Customers reach through a hatch in the door of a vending machine to take their cup. The opening is cut in 1.5 mm painted steel and its edge is thin and hard. Please design the frame that covers this edge on the outside and marks the hatch in the machine's red.

From the hatch's centre, the door's opening is 147 wide and 182 high with corners of 19 mm radius. The sheet has four 3.2 mm holes at x ±45, y ±100, reachable from inside the door only. A window frame begins 170 mm above the centre. Hands, sleeves and cups rub along the frame all day, and it gets wiped with cleaner. Nothing may be undone from the outside. We build 200 a year, without injection moulding.

The frame has to hide a thin steel edge and give hands something smooth. I rout it from 10 mm red ABS sheet: the colour goes right through, so scratches don't show another colour, and 200 a year need no mould.

The opening is 145 x 180 mm, so the plastic stands 1 mm inside the steel all round and skin meets ABS first. The border is 20 mm wide, which gives 185 x 220 mm outside and puts the holes at y ±100 in the middle of the upper and lower bars. A 3 mm radius rounds the outer front edge. Hands and sleeves rub most along the opening's edges, and square ones wouldn't be smooth to them. So the front one has the same 3 mm radius, which leaves 14 mm of flat face. The back one has 0.5 mm, which stays within the 1 mm that stands inside the steel, so the frame still covers the sheet right up to its edge.

Screws come from inside the door. Their four 2.3 mm pilots are drilled 8.3 mm deep from behind. With the drill's point that leaves 1 mm under the face, so nothing shows and nothing can be undone from outside.

CAD program (CadQuery, mm):

```python
"""Hatch bezel."""

import cadquery as cq

PILOT = {2.9: 2.3, 4.2: 3.3}  # for tapping screws

BORDER, BEZEL_T, BEZEL_R, BEZEL_PILOT = 20, 10, 38, 8.3
HATCH = (185, 220)


def blind(d, depth):
    """Drilled hole that ends in the drill's point."""
    return (
        cq.Workplane("XZ")
        .polyline([(0, 0), (d / 2, 0), (d / 2, depth), (0, depth + 0.3 * d)])
        .close()
        .revolve(360, (0, 0), (0, 1))
        .val()
    )


def rounded(size, r, height):
    return cq.Workplane("XY").rect(*size).extrude(height).edges("|Z").fillet(r)


def grown(size, by):
    return (size[0] + 2 * by, size[1] + 2 * by)


size = HATCH
drill = blind(PILOT[2.9], BEZEL_PILOT)
pilots = (
    cq.Workplane("XY")
    .rarray(2 * 45, size[1] - BORDER, 2, 2)
    .eachpoint(lambda place: drill.moved(place))
)

frame = (
    rounded(size, BEZEL_R, BEZEL_T)
    .cut(rounded(grown(size, -BORDER), BEZEL_R - BORDER, BEZEL_T))
    .faces(">Z").edges().fillet(3)  # outside and round the opening
    .faces("<Z").wires(cq.selectors.LengthNthSelector(0)).edges().fillet(0.5)  # the opening's back edge
    .cut(pilots)
)

result = frame
```
